The upper shell of a small folding quadcopter closes the body and is the top bearing of the front arms. In mm from the centreline, y aft and z from the ground, it meets a nose piece ahead of y −40.5 and a frame 42 wide, 39.6 inside, along a rim at z 40.5, which falls from y 8 to z 29.5 at y 66. Screws come from below at (±7.5, −36.6), seat z 32.6, and (±11, 27.5), seat z 35, in cups 4.1 across and 1.2 deep. The arms' hollow journals, 7 across and 3.5 high, turn at (±27, −32) from z 40.4; each takes about 6 N sideways and lets five leads out inboard. A sensor turret, 26 x 28, stands at z 54 about y −5.5, on two hooks that catch 8 lower, at 6 fore and aft of its centre. Four guides, 12 across their outsides, and a 2.2 mm peg at (−6, 4.5), which keeps it from going on backwards, enter with them. A 7 mm key passes at y 16 and its barbs catch under an edge at z 43.2, foam must press on a pressure sensor at (9.2, 11), z 39, and the battery's top at z 32.1 must be kept down near the tail. Quantity: 200,000 a year.

The outside can be a free shape, so I use a crowned hood with a 1.2 mm wall, moulded in ABS, and hang every function from its inside along the direction of draw. The journals run in 7.2 mm sockets, slotted inboard for the leads and tied to the skin by webs. Behind them a wall on each side closes the gap between the frame and the wider hood. The hood comes in to the frame only at about y 8, and a wall that stopped at y 2 would leave a hole about 6 mm long and up to 3 mm wide on each side, so both walls run on to y 10.

Under the turret a collar 8 mm deep gives its hooks an edge to catch, and the opening flares at the top to lead it in. A second collar guides the key, and its lower edge holds the barbs. Four long bosses reach down to the screw seats. Left solid above their pilot holes, for about 11 mm at the nose and 4 mm at the rear, they would be over 4 mm thick where they join the 1.2 mm skin, and the hood would show sink marks there. The pilot holes cannot run on up to the skin, since at the nose that takes a pin 1.35 mm thick and 18 mm long, which would bend. Instead each boss has a blind hole from outside, 2.4 mm across at the top, which stops 1.2 mm above the pilot hole: about 11 mm deep at the nose and 4 mm at the rear. That leaves walls of about 1 mm, and four small holes that show in the hood like screw wells.

A thin wall along a sloping rim would wander, so eight tabs, 2 mm deep, stand just inside the frame's side walls and centre the seam. A small cup holds the foam over the sensor, and two ribs near the tail stop 0.15 mm above the battery, so that it cannot lift off its latch.

The part in CadQuery (millimetres):

```python
"""Top shell."""

import math
import cadquery as cq

WALL = 1.2
DRAFT = 0.7
BIG = dict(pilot=1.35, boss=4.0)  # 1.7 mm
NOSE_Y = -40.5
TAIL_Y = 66
RIM_Z = 40.5
RIM = [(NOSE_Y, RIM_Z), (8, RIM_Z), (TAIL_Y, 29.5)]  # the seam under the top shell, from the side
NOSE_ZONE = [(NOSE_Y, RIM_Z), (-41, 46.6), (-70, 51.6), (-70, 0), (NOSE_Y, 0)]  # the seam round the nose, from the side
ROOM, WALL_DRAFT = 19.8, 0.55  # half width inside the side walls, and their draft
SKIN = [
    (-55.8, 37, 7, 39, 40, 4.5, 40.8, 41),
    (-55.3, 34.8, 12, 39, 41.2, 8, 42.6, 42.9),
    (-54, 32.9, 16.8, 38.5, 42.5, 10.5, 44.3, 44.7),
    (-51, 31, 22.5, 38, 44.5, 13.5, 46.3, 46.9),
    (-47, 30.2, 28, 38, 46.3, 15.5, 48.3, 48.9),
    (-42, 30, 32.5, 38, 47.7, 16.5, 50, 50.7),
    (-34, 30, 35, 38, 48.2, 17, 51.8, 52.4),
    (-24, 30, 36, 38, 48.5, 16.5, 52.9, 53.4),
    (-14, 30, 35.5, 38, 48, 15.5, 53.2, 53.7),
    (-4, 29, 30.5, 38.5, 46.5, 14.5, 53, 53.5),
    (6, 28, 23, 39, 44.5, 13.5, 51.9, 52.4),
    (16, 27, 21.1, 38, 42, 13, 50, 50.4),
    (35, 25, 21.1, 34.4, 38.5, 13, 46, 46.4),
    (52, 22, 21.1, 31.2, 35, 13, 41.8, 42.2),
    (67, 20, 21.1, 28.3, 32, 12.5, 37.6, 38),
]
HOOD_BEVEL = (0.1, 0.075)  # its width and height, as parts of the hood's half width
BRIDGE_Z = 35
NOSE_SCREWS, TOP_SCREWS = (7.5, -36.6), (11, 27.5)
SHELL_TABS, TAB_DEPTH = (-38.2, -1, 42, 62), 2  # y of the tabs that centre the top shell between the side walls
TONGUE_Z = 32.6  # top of the nose's tongue
KEY_AT = (0, 16)
KEY_D = 7
KEY_SEAT = 43.2
PIVOT_X, END_PLAY = 27, 0.1
FRONT = dict(y=-32, z=RIM_Z - END_PLAY)
JOURNAL_D = 7
WIRE_SLOT, WIRE_SLOT_AT = 3, 195  # its width and heading, clear of where the thrust presses the journal
TURRET_Y = -5.5
TURRET_Z = 54
TURRET = [(10.5, -14), (13, -4), (13, 5), (10.5, 14)]
HOOK_Y, HOOK_DEPTH, TURRET_WELL = 6, 8, 12.2
TURRET_PEG, TURRET_PEG_D = (-6, 10), 2.2  # keeps a reversed turret off its socket
PACK_Z = (20.1, 32.1)
BOARD_Z, BOARD_T = 37, 1
BAROMETER = (9.2, 11)
FOAM_D, FOAM_T = 6, 3


def both(half):
    """The points of an outline that is symmetric about x = 0."""
    return [*half, *[(-x, y) for x, y in reversed(half)]]


def paired(body):
    """The body and its mirror image on the other side."""
    return body.mirror("YZ", union=True)


def centred(width, height, radius=0):
    """A rectangle with rounded corners."""
    sketch = cq.Sketch().rect(width, height)
    return sketch.vertices().fillet(radius) if radius else sketch


def block(x, y, width, height, z0, z1, draft=DRAFT, radius=0):
    """A rectangle drawn from z0 to z1; it narrows toward z1 by the draft."""
    plane = cq.Plane(origin=(x, y, z0), xDir=(1, 0, 0), normal=(0, 0, z1 - z0))
    return cq.Workplane(plane).placeSketch(centred(width, height, radius)).extrude(abs(z1 - z0), taper=draft)


def pin(at, d, z0, z1, draft=DRAFT):
    """A round boss or hole, d across at z0; it narrows toward z1 by the draft."""
    height = abs(z1 - z0)
    tip = d / 2 - height * math.tan(math.radians(draft))
    return cq.Workplane(obj=cq.Solid.makeCone(d / 2, tip, height, cq.Vector(*at, z0), cq.Vector(0, 0, z1 - z0)))


def stack(levels):
    """A faceted body through (z, outline) levels, about the turret's centre."""
    outlines = [sketch.moved(cq.Location(cq.Vector(0, 0, z))) for z, sketch in levels]
    return cq.Workplane("XY", origin=(0, TURRET_Y, 0)).placeSketch(*outlines).loft(ruled=True)


def inset(points, by):
    """The corners of an anticlockwise polygon, moved in by a wall."""
    moved = []
    for before, here, after in zip(points[-1:] + points[:-1], points, points[1:] + points[:1]):
        u, v = [cq.Vector(a[1] - b[1], b[0] - a[0], 0).normalized() for a, b in ((before, here), (here, after))]
        step = (u + v) * (by / (1 + u.dot(v)))
        moved.append((here[0] + step.x, here[1] + step.y))
    return moved


def turned(points, at=(0, 0, 0)):
    """A body of revolution about z from its (radius, z) profile."""
    return cq.Workplane("XZ", origin=at).polyline(points).close().revolve(360, (0, 0, 0), (0, 1, 0))


def across(points, reach=60):
    """A side outline (y, z), drawn right through along x."""
    return cq.Workplane("YZ").polyline(points).close().extrude(reach, both=True)


def pilot(at, screw, mouth, bottom):
    """A cored pilot hole with a lead-in."""
    r = screw["pilot"] / 2
    profile = [(0, mouth - 0.1), (r + 0.35, mouth - 0.1), (r, mouth + 0.25), (r - 0.01 * (bottom - mouth), bottom), (0, bottom)]
    return turned(profile, (*at, 0))


def smooth(rows, count):
    """Rows at even steps, on curves that pass through the given ones and never overshoot them."""
    steps = [math.hypot(b[0] - a[0], max(abs(v - u) for u, v in zip(a[1:], b[1:]))) for a, b in zip(rows, rows[1:])]
    rates = [[(v - u) / h for u, v in zip(a, b)] for a, b, h in zip(rows, rows[1:], steps)]
    slopes = [rates[0], *([2 * p * q / (p + q) if p * q > 0 else 0 for p, q in zip(a, b)] for a, b in zip(rates, rates[1:])), rates[-1]]
    out = []
    for i in range(count):
        s, k = i * sum(steps) / (count - 1), 0
        while k < len(steps) - 1 and s > steps[k]:
            s, k = s - steps[k], k + 1
        t, h = s / steps[k], steps[k]
        out.append([(1 + 2 * t) * (1 - t) ** 2 * a + t * (1 - t) ** 2 * h * p + t * t * (3 - 2 * t) * b + t * t * (t - 1) * h * q for a, b, p, q in zip(rows[k], rows[k + 1], slopes[k], slopes[k + 1])])
    return out


def skin_section(y, bottom, half, belt, shoulder, crease, crease_z, crown):
    """Flat keel, round bilge, a shoulder, a bevel up to the crease, and the crowned hood between the creases."""
    foot = (crease * (1 + HOOD_BEVEL[0]), crease_z - crease * HOOD_BEVEL[1])
    right = [[(0.5 * half, bottom), (half, bottom), (half, belt)], [(half, belt), (0.99 * half, shoulder), foot], [foot, (crease, crease_z)]]
    left = [[(-x, z) for x, z in reversed(curve)] for curve in reversed(right)]
    curves = [*right, [(crease, crease_z), (0, 2 * crown - crease_z), (-crease, crease_z)], *left, [(-0.5 * half, bottom), (0.5 * half, bottom)]]
    return cq.Wire.assembleEdges([cq.Edge.makeBezier([cq.Vector(x, y, z) for x, z in curve]) for curve in curves])


def skin(depth=0.0):
    """The body's outer shape from nose to tail, or the surface so deep under it."""
    rows = []
    for k, (y, bottom, half, belt, shoulder, crease, crease_z, crown) in enumerate(SKIN):
        a, b = SKIN[max(k - 1, 0)], SKIN[min(k + 1, len(SKIN) - 1)]
        ahead = depth * min(max((NOSE_Y - y) / (NOSE_Y - SKIN[0][0]), 0), 1) if k < len(SKIN) - 1 else depth
        lean = [(b[i] - a[i]) / (b[0] - a[0]) for i in (1, 2, 7)]
        low, side, top = [max(depth * math.hypot(1, s) - ahead * abs(s), 0.4 * depth) for s in lean]
        rows.append((y + ahead, bottom + low, half - side, belt, shoulder - 0.7 * top, crease - 0.35 * side, crease_z - top, crown - top))
    return cq.Workplane(obj=cq.Solid.makeLoft([skin_section(*row) for row in smooth(rows, 34)]))


def socket_bore(top):
    """A journal's bearing, and the slot that leads its wires inboard."""
    slot = block(5, 0, 10, WIRE_SLOT + 0.1, 0, top).rotate((0, 0, 0), (0, 0, 1), WIRE_SLOT_AT)
    return pin((0, 0), JOURNAL_D + 0.22, 0, top).union(slot).union(pin((0, 0), JOURNAL_D + 1.4, 0, 0.7, 45))


def under_top_shell():
    """All that lies under the top shell's rim and in front of it."""
    return across([(-70, 0), *NOSE_ZONE[2::-1], *RIM[1:], (TAIL_Y + 20, RIM[-1][1]), (TAIL_Y + 20, 0)])


def behind_top_shell():
    return across([RIM[-1], (TAIL_Y + 20, RIM[-1][1]), (TAIL_Y + 20, 70), (TAIL_Y - 2.2, 70)])


def turret_pad():
    levels = []
    for z, by in ((TURRET_Z - 3.4, 0.5), (TURRET_Z, 0.7)):
        corners = inset(both(TURRET), by)
        levels.append((z, cq.Sketch().polygon([*corners, corners[0]]).vertices().fillet(2.6 - by)))
    return stack(levels)


def turret_well(grow):
    return centred(TURRET_WELL + grow, 2 * HOOK_Y + 0.4 + grow, 1 + grow / 2)


def top_openings():
    """For the turret's hooks, guides and peg, with their lead-ins, and for the power key."""
    well = stack([(TURRET_Z + 1, turret_well(1.3)), (TURRET_Z, turret_well(1.2)), (TURRET_Z - 0.8, turret_well(-0.04)), (TURRET_Z - HOOK_DEPTH, turret_well(-0.22))])
    peg = turned(
        [(0, 1), *[(TURRET_PEG_D / 2 + grow, z) for grow, z in ((0.85, 1), (0.8, 0), (0.25, -0.7), (0.2, -5))], (0, -5)],
        (TURRET_PEG[0], TURRET_Y + TURRET_PEG[1], TURRET_Z),
    )
    return [well, peg, pin(KEY_AT, KEY_D + 0.45, 53, KEY_SEAT, WALL_DRAFT)]


def rim_at(y):
    (y0, z0), (y1, z1) = RIM[1:]
    return min(z0, z0 + (z1 - z0) * (y - y0) / (y1 - y0))


def shell_tab(y):
    """Hangs from the top shell just inside a side wall, with a lead-in."""
    rim = rim_at(y)
    face, tip = ROOM - 0.06 - (RIM_Z - rim) * math.tan(math.radians(WALL_DRAFT)), rim - TAB_DEPTH
    wall = (
        cq.Workplane("XZ", origin=(0, y, 0))
        .polyline([(face + 0.02, rim + 1), (face - 0.02, tip + 0.8), (face - 0.5, tip - 0.01), (25, tip - 0.01), (25, rim + 1)])
        .close()
        .extrude(3, both=True)
    )
    return block(face - 0.15, y, 2.3, 4, rim + 13, tip, WALL_DRAFT).cut(wall.intersect(under_top_shell()))


BOARD_TOP = BOARD_Z + BOARD_T

inside = paired(pin(NOSE_SCREWS, BIG["boss"] + 0.5, 55, TONGUE_Z))
inside = inside.union(paired(pin(TOP_SCREWS, BIG["boss"] + 0.4, 52, BRIDGE_Z)))
# sockets of the front arms, and the walls behind the folded arms, which run on until the hood meets the frame
socket = pin((0, 0), 10.8, 14, END_PLAY)
for half, heading in ((3.1, WIRE_SLOT_AT), (0.9, 145)):
    socket = socket.union(block(4.1, 0, 8.2, 2 * half, 14, END_PLAY).rotate((0, 0, 0), (0, 0, 1), heading))
socket = socket.cut(socket_bore(15)).translate((PIVOT_X, FRONT["y"], FRONT["z"]))
inside = inside.union(paired(socket))
inside = inside.union(paired(block(20.4, -9.5, 1.3, 39, 54, RIM_Z, WALL_DRAFT)))
for y in SHELL_TABS:
    inside = inside.union(paired(shell_tab(y)))
# the cup that holds the foam on the barometer
inside = (
    inside.union(pin(BAROMETER, FOAM_D + 1.95, 53, BOARD_TOP + 1.2, WALL_DRAFT))
    .cut(pin(BAROMETER, FOAM_D - 0.2, BOARD_TOP + 1.2, BOARD_TOP + FOAM_T))
    .cut(pin(BAROMETER, FOAM_D - 1.2, BOARD_TOP + FOAM_T, 53, WALL_DRAFT))
)
# collar that the turret's hooks catch under
inside = inside.union(block(0, TURRET_Y, 14.8, 15, TURRET_Z, TURRET_Z - HOOK_DEPTH, radius=2))
# ribs with a lead-in, which hold the battery down on its latch
rails = [(y, PACK_Z[1] + z) for y, z in ((52, 0.15), (61, 0.15), (64, 1.4), (64, 13), (52, 13))]
inside = inside.union(paired(block(9, 58, 1.3, 10, 44, PACK_Z[1], WALL_DRAFT).intersect(across(rails))))
inside = inside.intersect(skin(WALL / 2))

shell = skin().union(turret_pad())
shell = shell.cut(skin(WALL)).cut(under_top_shell()).cut(behind_top_shell())
shell = shell.union(inside)
shell = shell.union(
    turned(
        [(0, KEY_SEAT), (KEY_D / 2 + 1.6, KEY_SEAT), (KEY_D / 2 + 1.7, 48.6), (KEY_D / 2 + 1.7, 51.1), (KEY_D / 2 + 1.2, 51.6), (0, 51.6)],
        (*KEY_AT, 0),
    )
)
for opening in top_openings():
    shell = shell.cut(opening)
shell = shell.cut(paired(pilot(NOSE_SCREWS, BIG, TONGUE_Z, TONGUE_Z + 6.5)))
shell = shell.cut(paired(pilot(TOP_SCREWS, BIG, BRIDGE_Z, BRIDGE_Z + 7.5)))
# blind holes from outside, which core the bosses above their pilots against sink marks
shell = shell.cut(paired(pin(NOSE_SCREWS, 2.4, 53, TONGUE_Z + 6.5 + WALL)))
shell = shell.cut(paired(pin(TOP_SCREWS, 2.4, 49, BRIDGE_Z + 7.5 + WALL)))

result = shell
```
